Plastic labels 0.5 mm thick are pushed down between two upright cheeks into passing pots. The cheeks keep each label from buckling. Heights are from the cheek's lower edge, which hangs 23 mm above the soil.

- Label: body 51 mm wide, 98 mm high; stake 19 × 70 mm below it.
- The cheeks' inner faces stand 1.5 mm apart.
- The pushing blade, with its springs, is thicker than this gap and 37 mm wide. It comes down to 64 mm. A finger caught under it needs 25 mm of room.
- A barb above bends the stake, whose tip may arrive 10 mm out of line.
- The body's edges enter from above at about 145 mm.
- M5 mounting screws: 40 mm to either side of the middle, at 98 and 132 mm.
- Wet soil and leaves; 50 a year.

The blade can't fit in the gap, so it needs a slot, and the label must be held beside it. I cut the slot 40 mm wide. It clears the blade by 1.5 mm on each side and leaves 5.5 mm of cheek over each edge of the body.

The slot stops 20 mm above the lower edge, and below that the full plate holds the stake right down to the exit. There I bend out a tongue 34 mm wide by 35 degrees. The two cheeks' tongues make a mouth about 26 mm wide, so a stake 10 mm out of line still finds its way. The tongue's tip stays 25 mm under the blade's lowest point.

Two smaller flares at the top, bent 25 degrees, lead in the body. The cheek is 2 mm stainless 304, laser-cut with reliefs beside the lower bend, bent and blackened. It narrows from 94 to 60 mm at the foot.

CAD program (build123d, mm):

```python
"""Chute cheek, drawn with x up from its lower edge and its inner face on z = 0. CHUTE_BOTTOM, CHUTE_MOUTH_ZS and CHUTE_SCREW_Z are heights from a level 244 above that edge.
Holds the label's body by its edges and the stake all over. The stake comes in through the slot; the tip of the tongue at the slot's end stays a finger's room of 25 under the blade's stroke.
The barb bends the stake aside on its way, so the stake's mouth is the wider one."""

import math
from build123d import *

FINGER_Y = 14.5
FINGER_W = 8
BLADE_FOOT_W = 2 * FINGER_Y + FINGER_W
CHEEK_T = 2
CHEEK_W = 94
CHEEK_FOOT_W = 60
CHUTE_BOTTOM = -244
CHUTE_SLOT, CHUTE_MOUTH_ZS, CHUTE_FLARES = BLADE_FOOT_W + 3, (-99, -224), ((25, 10), (35, 20))  # mouths for the label's body and its stake; angle and length of their flares
CHUTE_SCREW_Y = 40
CHUTE_SCREW_Z = -129
CHUTE_SCREW_PITCH = 34
PZ = (0, 0, 1)
SIDES = (-1, 1)
CLEAR = {3: 3.4, 4: 4.5, 5: 5.5, 6: 6.6, 8: 8.5, 10: 10.5, 16: 16.2}


def bent_strip(run, t, r):
    """Section of a strip that starts along +x on y = 0; run lists each straight and the bend after it."""
    here, heading, edges = Vector(0, t / 2), 0, []
    for straight, bend in run:
        ahead = Vector(1, 0).rotate(Axis.Z, heading)
        edges.append(Edge.make_line(here, here := here + ahead * straight))
        if bend:
            centre = here + ahead.rotate(Axis.Z, math.copysign(90, bend)) * (r + t / 2)
            edges.append(Edge.make_tangent_arc(here, ahead, here := centre + (here - centre).rotate(Axis.Z, bend)))
        heading += bend
    with BuildSketch() as section:
        trace(Wire(edges), line_width=t)
    return section.sketch


def grid(pitch_x, pitch_y):
    return [(a * pitch_x / 2, b * pitch_y / 2) for a in SIDES for b in SIDES]


CHUTE_SCREWS = [(y, CHUTE_SCREW_Z + z) for y, z in grid(2 * CHUTE_SCREW_Y, CHUTE_SCREW_PITCH)]
CHEEK_MOUTHS = [z - CHUTE_BOTTOM for z in CHUTE_MOUTH_ZS]
CHEEK_TABS = [*[(CHEEK_MOUTHS[0], s * (CHEEK_W + CHUTE_SLOT) / 4, (CHEEK_W - CHUTE_SLOT) / 2, CHUTE_FLARES[0]) for s in SIDES],
              (CHEEK_MOUTHS[1], 0, CHUTE_SLOT - 3 * CHEEK_T, CHUTE_FLARES[1])]  # root, middle, width, flare


def cheek_face():
    """The flat part of a cheek, along x from its lower edge, with a relief on each side of the stake's mouth."""
    (top, throat), tab = CHEEK_MOUTHS, CHEEK_TABS[2][2] / 2
    half = [(0, CHEEK_FOOT_W / 2), (2 * throat, CHEEK_W / 2), (top, CHEEK_W / 2), (top, CHUTE_SLOT / 2), (throat - CHEEK_T, CHUTE_SLOT / 2), (throat - CHEEK_T, tab), (throat, tab)]
    with BuildSketch() as face:
        Polygon(*[(x, -y) for x, y in half], *reversed(half), align=None)
        with Locations(*[(z - CHUTE_BOTTOM, y) for y, z in CHUTE_SCREWS]):
            Circle(CLEAR[5] / 2, mode=Mode.SUBTRACT)
    return face.sketch


with BuildPart() as cheek:
    extrude(cheek_face(), CHEEK_T, dir=PZ)
    for root, middle, width, (angle, length) in CHEEK_TABS:
        flare = bent_strip(((CHEEK_T, angle), (length, 0)), CHEEK_T, CHEEK_T)
        extrude(Pos(root - CHEEK_T, middle) * (Plane.XZ * flare), width / 2, both=True)

result = cheek.part
```
